A fan inside the rotating bell of an open drone motor has to draw air up through the hot windings and throw it out of 18 windows in the bell's side. Measured down from the bell's flat crown, the windows run from 1.5 to 9.5 mm and the still windings, 36 coils in a ring, begin at 9 mm; the bell is 146 mm across inside, has a central boss of 30 mm, and offers two M3 threads at 26 mm either side of the shaft. It spins at up to 2,550 rpm, clockwise in half of the motors and anticlockwise in the others, in damp air, and 1,200 are needed a year.

One part has to blow in both turning senses, so the vanes are straight and radial. At 1,200 a year a small mould pays, and PA6-GF30 stays stiff beside warm windings.

A disc 1.5 thick lies against the crown and ends level with the windows' upper edge. Seventeen vanes, 6 high, stand on it from radius 38 to 71, right in front of the windows. They leave 1.5 to the windings. The windows turn with them, but the coils stand still: with 17 vanes against 36 coils, they don't all pass a coil at the same moment.

Vanes are as thick as the disc, taper 1 degree to leave the mould, and have 0.75 radii along their roots. The disc is 144 across, which leaves 1 all round in the bell. In damp air PA6-GF30 grows by about 0.3%, or 0.4 across; with only 0.2 all round, the rim could jam and the disc bow toward the windings. On one side a flat at 71.8 from the centre carries the gate, so its stub has 1.2 of room. Two 3.4 holes take the screws.

CAD program (FreeCAD, mm):

```python
"""Motor fan."""

import FreeCAD as App
import Part
from FreeCAD import Vector
import math

SIDES = (-1, 1)
Z = Vector(0, 0, 1)
CLEAR = {3: 3.4, 4: 4.5, 5: 5.5, 6: 6.6, 8: 9}
VANES, VANE_R, VANE_H, FAN_R, FAN_T, FAN_BOLT_R = 17, (38, 71), 6, (20, 72), 1.5, 26  # the rim has room to swell in damp air
FAN_GATE_R = 71.8  # a flat on the rim keeps the gate's vestige off the bell


def level_edges(body, z):
    """The edges that lie flat at a height."""
    return [edge for edge in body.Edges
            if all(abs(v.Z - z) < 0.01 for v in edge.Vertexes)
            and abs(edge.CenterOfMass.z - z) < 0.01]


FAN_BOLTS = [(k * FAN_BOLT_R, 0) for k in SIDES]


def make_motor_fan():
    """Its back lies on z = 0, against the bell's crown; radial vanes blow either way round."""
    fan = Part.makeCylinder(FAN_R[1], FAN_T).cut(Part.makeCylinder(FAN_R[0], FAN_T))

    half = FAN_T / 2
    draft = VANE_H * math.tan(math.radians(1))
    vane = Part.makeWedge(VANE_R[0], 0, -half, -half + draft, VANE_R[0] + draft,
                          VANE_R[1], VANE_H, half, half - draft, VANE_R[1] - draft)
    vane.rotate(Vector(0, 0, 0), Vector(1, 0, 0), 90)
    vane.translate(Vector(0, 0, FAN_T))
    fan = fan.multiFuse([vane.rotated(Vector(0, 0, 0), Z, i * 360 / VANES) for i in range(VANES)])

    roots = [edge for edge in level_edges(fan, FAN_T) if isinstance(edge.Curve, Part.Line)]
    fan = fan.makeFillet(FAN_T / 2, roots)

    fan = fan.cut(Part.makeBox(5, 2 * FAN_R[1], FAN_T + 2, Vector(-FAN_GATE_R - 5, -FAN_R[1], -1)))
    for x, y in FAN_BOLTS:
        fan = fan.cut(Part.makeCylinder(CLEAR[3] / 2, FAN_T, Vector(x, y, 0), Z))
    return fan


result = make_motor_fan()
Part.show(result)
```
